- Leads vapour from the chamber of a benchtop vacuum oven to its shut-off valve.
- Datum: centre of a 10.1 mm hole, at the inner face of the chamber's 3 mm stainless back. The joint there must be vacuum-tight.
- Valve: upward compression port for 10 mm tube, bore 8 mm. The tube seats 520.5 mm left, 343 mm forward and 179 mm below the datum; the nut covers its last 16 mm.
- In the way: ribs reach 28 mm behind the datum. A partition between chamber and valve ends 35 mm behind it, and the rear cover lies 78.8 mm behind it. Two switch bodies stand 22 mm apart astride the port's axis, 37 to 65 mm above the seat.
- Condensate must find no dip.
- Full vacuum; water and ethanol vapour; chamber at about 250 °C, valve seats of PTFE.
- 1,500 a year.

The line has to get round the partition without ever rising. I bend it from one length of 10 x 1 mm stainless 304 tube, which resists water and ethanol, welds to the chamber and takes the valve's cutting ring. Its 8 mm bore matches the valve's.

It leaves the chamber straight back and crosses with its axis 45 mm behind the datum. That clears the ribs by 12 mm and the partition by 5 mm. On this crossing it falls 122 mm, then runs level to the front and turns down between the switches, with 6 mm free on each side.

All three bends are square, with a radius of 25 mm. The last one leaves 32 mm of straight tube: 16 mm for the nut and 16 mm beyond it.

Thin stainless also keeps heat from the PTFE seats. Over about 0.99 m it conducts 16 W/mK x 28 mm² x 225 K / 0.99 m = 0.1 W.

The part in build123d (millimetres):

```python
"""Vacuum line. The brief's datum lies at (165, 360, 140); x runs to the right, y to the rear and z up."""

from build123d import *

WIDTH = 711
DOOR_W = 585
RIGHT = DOOR_W / 2
LEFT = RIGHT - WIDTH
COLUMN = (LEFT - RIGHT) / 2
CHAMBER_D = 368
RIM = 8
BACK_Y = CHAMBER_D - RIM
VACUUM_Z = -64
VALVE_BALL = 17
VALVE_PORT = 25
BIG_TUBE = 10
TUBE_WALL = 1
BEND_RATIO = 2.5
LINE_Y = 405
DROP_Z = 18
VACUUM_HOLE = (165, 140)


def chamber_line(hole, z, *ends):
    """Out of the back wall, across to the column at the height z, and on through the points (y, z)."""
    return [(hole[0], BACK_Y, hole[1]), (hole[0], LINE_Y, hole[1]), (COLUMN, LINE_Y, z), *[(COLUMN, *end) for end in ends]]


VACUUM_LINE = chamber_line(VACUUM_HOLE, DROP_Z, (VALVE_BALL, DROP_Z), (VALVE_BALL, VACUUM_Z + VALVE_PORT))
points = VACUUM_LINE
d = BIG_TUBE

with BuildPart() as line:
    with BuildLine() as path:
        FilletPolyline(points, radius=BEND_RATIO * d)
    with BuildSketch(Plane(points[0], z_dir=Vector(points[1]) - Vector(points[0]))):
        Circle(d / 2)
        Circle(d / 2 - TUBE_WALL, mode=Mode.SUBTRACT)
    sweep(path=path.wire())

result = line.part
```
